A folding propeller blade needs a pivot that leaves it free to swing while its screw is fully tight. Heights are from the hub's lower plate.

On that plate lie a 0.5 mm washer, the nylon blade root of 3.2 mm and a second 0.5 mm washer, all with 5.2 mm holes. Above them is a spring ring with a 5.3 mm hole. The upper plate has a recess over the pivot, whose floor is at 4.9 mm. An M3 screw passes through everything into the lower plate.

At top speed the blade pulls outward with about 355 N. It folds 93° each way when the aircraft is packed, and otherwise stands still on its pivot. There is no lubrication, and dew and dust get in. Six pivots per aircraft make 600 a year.

The screw must clamp metal and not the blade, so the sleeve fills the whole 4.9 mm from the lower plate to the recess floor. Blade, washers and spring then stay free around it.

The outside is 5 mm, which leaves 0.1 mm all round in the 5.2 mm holes. The bore is 3.1 mm, close on the M3 screw, so the blade's position hardly shifts. The wall is 0.95 mm. Pressure on the nylon is 355 / (5 x 3.2) = 22 MPa, and the blade moves only when it is folded.

I choose free-cutting brass: it runs dry against nylon, does not rust, and can be turned, drilled and parted off in one chucking. The upper end has a 0.1 mm chamfer, so that washer and spring slip over it. A larger one would take away seating face.

The model, in OpenSCAD:

```openscad
// Blade sleeve.

$fn = 96;

root_t = 3.2;
washer_t = 0.5;
wave_gap = 0.7;
sleeve_d = 5;
sleeve_bore = 3.1;
sleeve_edge = 0.1;
sleeve_l = 2 * washer_t + root_t + wave_gap;  // the screw is tightened on it

r = sleeve_d / 2;

// Corners are (radius, height)
rotate_extrude()
    polygon([
        [sleeve_bore / 2, 0],
        [r, 0],
        [r, sleeve_l - sleeve_edge],
        [r - sleeve_edge, sleeve_l],
        [sleeve_bore / 2, sleeve_l]
    ]);
```
